A humanoid robot's pelvis nods from −10 to 30° over a fixed drum at each end of the hip axis, and on the left an open gap remains between the drum and the white pelvis shells. A trim piece must close it. From the middle of the axis, x left, y rearward and z up, the drum has a radius of 63 mm from x 60 to 98. The pelvis plate's top lies at z 78, with M3 threads at x 70, y −26 and 8; the shells' own tabs take the plate inboard of x 64. The shells are 1.6 mm thick. At z 60 they reach x 138, y −92 and y 75, and their lower edge, seen from the front, climbs from (45, −33) towards (160, 94) by way of corners at (60, 50) and (112, 90), which are rounded to radii of 70 and 60 mm. It carries no load; 50 a year.

Nothing but its own weight acts on this trim, so shape decides everything. A curved band with a lip, a flat web and a screw tab have to be one piece, and sintered PA12 gives that without a tool.

- **Band:** 2.6 mm thick, it lies 0.3 mm behind the shells and follows their lower edge, so it shows below them and laps behind them.
- **Arc:** the underside of the web, the inner edge of the lip and the inside of the band behind the drum are cut to a 64 mm radius about the hip axis. The gap to the drum is 1 mm there and stays so through the whole nod, because both are round about the same axis. A radius of 65 mm would thin the band's rear edge to about 0.6 mm at the height of the axis, too little for a sound sintered wall; 64 mm leaves 1.6 mm.
- **Web:** a 1.6 mm wall at x 88, within the drum's length, shuts the view between the drum and the pelvis plate. It ends at z 42, just below the band's edge.
- **Lip:** the web alone would leave the gap open below z 42: at the web's foot the band stands about 21 mm off the drum in front and 12 mm behind, and below z 0 still 5 to 6 mm in front. So a 1.6 mm lip follows the band's lower edge from the web down to the foot at z −28, and reaches in to the arc. Below z −11, where the arc is narrower than the drum at its widest, the lip lies inboard of x 56. The drum begins at x 60, so the pelvis can still be lowered into place.
- **Tab:** 4 mm thick and 46 mm long, it lies on the plate and takes both screws. It starts at x 65, clear of the shells' tabs.

CAD program (CadQuery, mm):

```python
"""Left hip arch, drawn in the robot's axes: the middle of the hip axis lies at x 0, y 40, z 590."""

from math import cos, hypot, radians, sin, sqrt
import cadquery as cq

COLUMN_Y = 40
HIP_Z = 590
CLEAR = {2: 2.4, 3: 3.4, 4: 4.5, 5: 5.5, 6: 6.6}
HIP_DRUM_R = 63
HIP_WEB = 88
PELVIS_Z, PELVIS_T = 660, 8
PELVIS_TABS = ((58, -12), (58, 74))
ARCH_TABS = ((70, 14), (70, 48))
WALL = 1.6
PELVIS = ((550, 122, -27, 106, 38, 2.6, 2.6), (600, 131, -39, 112, 36, 2.6, 2.8), (650, 138, -52, 115, 32, 2.5, 2.8), (680, 138, -59, 113, 30, 2.4, 2.8),
          (700, 123, -60, 109, 28, 2.4, 2.9), (716, 106, -53, 102, 26, 2.3, 2.8), (726, 90, -41, 93, 24, 2.3, 2.6))
HIP_TRIM = ((40, 562), (49, 562), (76, 628, 50), (116, 658, 50), (160, 660), (160, 689), (108, 685, 60), (55, 644, 70))
HIP_LIP = ((42.4, 550), (74.7, 629, 51.6), (89, 639.7), (89, 550))  # its upper side runs 1.6 mm inside the lower edge of the trim, and ends in the web


def block(xs, ys, zs):
    """A box between two values on each axis."""
    size = [abs(b - a) for a, b in (xs, ys, zs)]
    return cq.Workplane("XY", origin=(min(xs), min(ys), min(zs))).box(*size, centered=False)


def through(corners):
    """An outline (x, z) drawn through the robot from front to back. A corner (x, z, r) is rounded."""
    solid = cq.Workplane("XZ", origin=(0, 300, 0)).polyline([c[:2] for c in corners]).close().extrude(600)
    for x, z, r in (c for c in corners if len(c) > 2):
        solid = solid.edges(cq.selectors.NearestToPointSelector((x, 0, z))).fillet(r)
    return solid


def smooth(rows, count):
    """Rows at even steps along curves that pass through the given ones and never overshoot."""
    steps = [hypot(b[0] - a[0], max(abs(v - u) for u, v in zip(a[1:4], b[1:4]))) for a, b in zip(rows, rows[1:])]
    rates = [[(v - u) / h for u, v in zip(a, b)] for a, b, h in zip(rows, rows[1:], steps)]
    slopes = [rates[0], *([2 * p * q / (p + q) if p * q > 0 else 0 for p, q in zip(a, b)] for a, b in zip(rates, rates[1:])), rates[-1]]
    out = []
    for i in range(count):
        s, k = i * sum(steps) / (count - 1), 0
        while k < len(steps) - 1 and s > steps[k]:
            s, k = s - steps[k], k + 1
        t, h = s / steps[k], steps[k]
        out.append([(1 + 2 * t) * (1 - t) ** 2 * a + t * (1 - t) ** 2 * h * p + t * t * (3 - 2 * t) * b + t * t * (t - 1) * h * q
                    for a, b, p, q in zip(rows[k], rows[k + 1], slopes[k], slopes[k + 1])])
    return out


def section(z, half, front, back, mid, full_front, full_back):
    points = []
    for k in range(28):
        u, v = -sin(radians(k * 360 / 28)), cos(radians(k * 360 / 28))
        n, depth = (full_back, back - mid) if v > 0 else (full_front, mid - front)
        r = (abs(u) ** n + abs(v) ** n) ** (-1 / n)
        points.append(cq.Vector(half * r * u, mid + depth * r * v, z))
    return cq.Wire.assembleEdges([cq.Edge.makeSpline(points, periodic=True, parameters=list(range(29)))])


def body(rows, wall):
    """The room inside the wall of the smooth solid through the rows, closed below and above."""
    fine = smooth(rows, 600)
    low, high = rows[0][0] + wall, rows[-1][0] - wall
    laid = []
    for row in smooth(rows, 2 * len(rows)):
        z = low + (row[0] - rows[0][0]) * (high - low) / (rows[-1][0] - rows[0][0])
        near = [(r, sqrt(wall ** 2 - (r[0] - z) ** 2)) for r in fine if abs(r[0] - z) < wall]
        laid.append((z, min(r[1] - w for r, w in near), max(r[2] + w for r, w in near), min(r[3] - w for r, w in near), *row[4:]))
    return cq.Workplane(obj=cq.Solid.makeLoft([section(*row) for row in laid]))


seat = PELVIS_Z + PELVIS_T
tab = block((ARCH_TABS[0][0] - 5, 200), (ARCH_TABS[0][1] - 6, ARCH_TABS[1][1] + 6), (seat, seat + 4))
web = block((HIP_WEB, HIP_WEB + WALL), (-200, 200), (HIP_Z + 42, seat + 4))  # shuts the gap over the drum
lip = through(HIP_LIP)  # shuts it before and behind the drum
room = body(PELVIS, 4.5).cut(tab).cut(web).cut(lip)
drum = cq.Workplane("YZ", origin=(0, COLUMN_Y, HIP_Z)).circle(HIP_DRUM_R + 1).extrude(200)

arch = (
    body(PELVIS, WALL + 0.3)
    .intersect(through(HIP_TRIM).union(tab).union(web))
    .cut(room)
    .cut(drum)
)
for (x, y), way in zip(PELVIS_TABS, (-1, 1)):
    arch = arch.cut(block((x - 7, x + 5.5), (y - 6 * way, 200 * way), (seat - 0.5, seat + 4.5)))
arch = arch.cut(cq.Workplane("XY", origin=(0, 0, seat)).pushPoints(ARCH_TABS).circle(CLEAR[3] / 2).extrude(4))

result = arch
```
